- Stiffens the bridge over a robot's wheel suspension. The bridge is a 4 mm steel strip, 42 mm wide, on two pillars 230 mm apart; between 122 and 210 mm behind the front pillar it steps up by 32 mm to clear a shock absorber.
- Datum: the front pillar's centre, and the top of the bridge's flat feet. The feet run from 8 mm ahead of the front pillar's centre to 9 mm behind the rear one's.
- The part is welded along the feet's inner edge.
- Load: a bump stop under the front foot, 75 mm behind the datum, pushes up with 1440 N.
- A swing arm's lock nut, 10 mm across flats, moves beside the bridge in the part's plane. It is 107 mm behind the datum and 34 mm below the feet's top, and rises 12 mm at full bump.
- 400 a year.

The strip alone is too weak. At the step the load's moment is about 51 N m, and a flat 42 x 4 mm strip would see some 450 MPa; at the stop, where the moment peaks at 73 N m, it would see some 650. A plate on edge carries it instead, straight across from pillar to pillar.

I cut it from 6 mm steel by laser, 24 mm deep. At the stop the moment is 1440 x 75 x 155 / 230 = 73 N m. If the web took all of it, that is 73 000 / 576 = 127 MPa, against a yield of 235.

At full bump the nut's upper corner comes within 16 mm of the feet's top, so a straight web would be struck. The lower edge therefore arches up by 10 mm and clears the nut by 2 mm. The upper edge arches by the same amount, which keeps the full 24 mm at the crown. The corners of arches and tapers are rounded to 20 mm. Toward the pillars the moment fades, and the web tapers to 10 mm over the last 55 mm.

The part in build123d (millimetres):

```python
"""Bridge web. Stands on edge along the bridge's inner side, flush with its feet, and arches over the swing arm's nut; x runs rearward from a point 150 behind the front pillar's centre, and y up from the feet's top."""

from build123d import *

THICK = 6
BRIDGE_FRONT = -158
BRIDGE_REAR = 89
WEB_T, WEB_H, WEB_END_H, WEB_TAPER = THICK, 24, 10, 55  # carries the bump stop's load from pillar to pillar: 1440 N when the laden robot bounces at 2 g
WEB_ARCH, WEB_ARCH_L, WEB_RAMP, WEB_R = 10, 18, 16, 20
PIVOT_Y = -128
ARM_L = 85


def corners(sketch, *points):
    """The vertices of a sketch that lie at these points."""
    return [sketch.vertices().sort_by_distance((*p, 0))[0] for p in points]


def arch(level, crown):
    middle = PIVOT_Y + ARM_L
    return [(middle - crown - WEB_RAMP, level), (middle - crown, level + WEB_ARCH), (middle + crown, level + WEB_ARCH), (middle + crown + WEB_RAMP, level)]
lower, upper = [(BRIDGE_FRONT + WEB_TAPER, -WEB_H), *arch(-WEB_H, WEB_ARCH_L / 2), (BRIDGE_REAR - WEB_TAPER, -WEB_H)], arch(0, WEB_ARCH_L)
with BuildPart() as part:
    with BuildSketch() as side:
        Polygon((BRIDGE_FRONT, 0), (BRIDGE_FRONT, -WEB_END_H), *lower, (BRIDGE_REAR, -WEB_END_H), (BRIDGE_REAR, 0), *reversed(upper), align=None)
        fillet(corners(side, *lower, *upper), WEB_R)
    extrude(amount=WEB_T / 2, both=True)

result = part.part
```
